Two of these, near top and foot, tie the two bent walls of a microplate rack together and leave its front open; 1,200 a year, with the next rack 216 mm away. From the rack's centre the walls' outer faces lie 66 mm to each side and 45 mm behind, with holes for M2 screws 37.5 mm behind (7 mm above and below mid-height) and 28.7 mm ahead; on each side a door lever 25.6 mm high turns on a 3 mm pin 37 mm behind and 79 mm out, and must stop after 12°, when its tail has come to 71 mm out, and its latch hooks on a second pin 4 mm ahead and 81 mm out. Between 22 mm behind and 22.5 mm ahead, moving parts need the space out to 72 mm, and a carrying handle pivots there, 3 mm ahead and 3 mm above mid-height, with 82 N; it must stop 63° from its folded place, when its front edge has come 22.5 mm ahead at the collar's top.

One piece serves at both levels, so it carries the features of both. It is a C milled from 6061, open to the front, and satin anodised.

It is 40 mm high: a 26 mm slot for the lever, with 0.2 mm of play on each side, between two 7 mm walls that hold both ends of each pin. The pin holes are reamed to 2.98 mm for a press fit.

The slot's floor does the stopping. It lies 76.5 mm out along the lever and steps down to 71 mm round the hinge, where the tail lands after 12°.

Inside, the collar touches the walls' sides only at lands beside the screws. Between them a relief out to 72.5 mm lets handle and moving parts pass, and its front corner, rounded to 3.2 mm, stops the handle. The 4 mm left there takes the handle's M3 thread, about 41 N a side. There is one such hole a side, for the handle's one pivot screw; a second would stay empty. From 26 to 30.5 mm behind, the relief breaks through to the step round the hinge; the two 7 mm walls bridge this gap, and 41 N bends them with less than 6 MPa. Round cut-outs clear the inner corners, so the walls seat fully. At most 87 mm to a side, it leaves at least 42 mm to the next rack's collar.

The model, in FreeCAD:

```python
"""Collar. One piece serves at the top and at the foot; z = 0 at its middle."""

import math
import FreeCAD as App
import Part
from FreeCAD import Vector

UP = Vector(0, 0, 1)
BOTH = (-1, 1)
SHEET = 1.5  # thickness of the rack walls
DOWEL_HOLE = {3: 2.98, 4: 3.98}
BORE_X, BORE_Y = 43.5, 64.5  # ANSI/SLAS 1-2004 microplate, 127.76 x 85.48, with play
RACK_X = BORE_X + SHEET
RACK_WALL_Y = BORE_Y + SHEET
DOOR_X = 33
COLLAR_H = 40
LEVER_H = 26
RELIEF_X, RELIEF_Y, SLOT_FLOOR_Y, HUB_FLOOR_X, HUB_FLOOR_Y = (-31, 24), 72.5, 76.5, -26, 71
COLLAR_RECESS, RECESS_R, COLLAR_RELIEF = ((-57, 48), (-49.5, 71)), 2, 5.2
COLLAR_SCREWS = [(-37.5, -7), (-37.5, 7), (28.7, 0)]
HINGE_PIN, LATCH_PIN = (-37, 79), (4, 81)
HANDLE_AT = (3, 3)


def outline(corners):
    """A face through corners (u, v), or (u, v, radius) where they are rounded."""
    points = [Vector(c[0], c[1], 0) for c in corners]
    bends = []
    for i, corner in enumerate(corners):
        p = points[i]
        if len(corner) == 3:
            radius = corner[2]
            a = (points[i - 1] - p).normalize()
            b = (points[(i + 1) % len(points)] - p).normalize()
            angle = a.getAngle(b) / 2
            reach = radius / math.tan(angle)
            middle = p + (a + b).normalize() * (radius / math.sin(angle) - radius)
            bends.append((p + a * reach, middle, p + b * reach))
        else:
            bends.append((p,))
    edges = []
    for i, bend in enumerate(bends):
        edges.append(Part.LineSegment(bends[i - 1][-1], bend[0]).toShape())
        if len(bend) == 3:
            edges.append(Part.Arc(*bend).toShape())
    return Part.Face(Part.Wire(edges))


def mirrored(corners):
    """The corners of one half, then those of its mirror image about the u axis."""
    return corners + [(u, -v, *radius) for u, v, *radius in reversed(corners) if v]


def rectangle(u, v, radius):
    return outline([(a, b, radius) for a, b in ((u[0], v[0]), (u[1], v[0]), (u[1], v[1]), (u[0], v[1]))])


def span(half, middle=0):
    return middle - half, middle + half


def upright(face, y):
    """Places a face drawn in (x, z) at a value of y."""
    return face.rotated(Vector(0, 0, 0), Vector(1, 0, 0), 90).translated(Vector(0, y, 0))


def along_y(face, y):
    """Extrudes a face drawn in (x, z) between two values of y."""
    return upright(face, min(y)).extrude(Vector(0, abs(y[1] - y[0]), 0))


def along_z(face, z):
    """Extrudes a face drawn in (x, y) between two values of z."""
    return face.translated(Vector(0, 0, min(z))).extrude(Vector(0, 0, abs(z[1] - z[0])))


def on_y(y, points):
    return [Vector(x, y, z) for x, z in points]


def drill(part, points, way, d, depth):
    """Cuts holes in a face that looks along way."""
    return part.cut([Part.makeCylinder(d / 2, depth, point, way * -1) for point in points])


half = [(-61.5, 0, 450), (-52.5, 87, 16), (DOOR_X - 0.5, 83.5, 8), (DOOR_X - 0.5, RACK_WALL_Y), (RELIEF_X[1], RACK_WALL_Y), (RELIEF_X[1], RELIEF_Y, 3.2),
        (RELIEF_X[0], RELIEF_Y, 3.2), (RELIEF_X[0], RACK_WALL_Y), (-RACK_X, RACK_WALL_Y), (-RACK_X, 44), (-53, 40, 6)]
(x0, y0), (x1, y1) = COLLAR_RECESS
lever_room = [(x1, y1), (x1, SLOT_FLOOR_Y), (40, SLOT_FLOOR_Y), (40, 95), (-70, 95), (-70, y1)]

part = along_z(outline(mirrored(half)), span(COLLAR_H / 2))
part = drill(part, [Vector(-BORE_X, s * BORE_Y, COLLAR_H / 2) for s in BOTH], UP, COLLAR_RELIEF, COLLAR_H)
for s in BOTH:
    out = Vector(0, s, 0)
    part = part.cut(along_z(outline([(x, s * y) for x, y in lever_room]), span(LEVER_H / 2)))
    recess = upright(rectangle((-80, x0), span(LEVER_H / 2), RECESS_R), s * y0)
    part = part.cut(recess.extrude(Vector(x1 - x0, s * (y1 - y0), 0)))
    part = part.cut(along_y(rectangle((-70, HUB_FLOOR_X), span(LEVER_H / 2), 2.1), (s * HUB_FLOOR_Y, s * SLOT_FLOOR_Y)))
    part = part.removeSplitter()
    part = drill(part, [Vector(x, s * y, COLLAR_H / 2) for x, y in (HINGE_PIN, LATCH_PIN)], UP, DOWEL_HOLE[3], COLLAR_H)
    part = drill(part, on_y(s * SLOT_FLOOR_Y, COLLAR_SCREWS), out, 3.6, SLOT_FLOOR_Y - HUB_FLOOR_Y)
    part = drill(part, on_y(s * HUB_FLOOR_Y, COLLAR_SCREWS), out, 2, HUB_FLOOR_Y - RACK_WALL_Y)
    part = drill(part, on_y(s * SLOT_FLOOR_Y, [HANDLE_AT]), out, 3, SLOT_FLOOR_Y - RELIEF_Y)

result = part.removeSplitter()
Part.show(result)
```
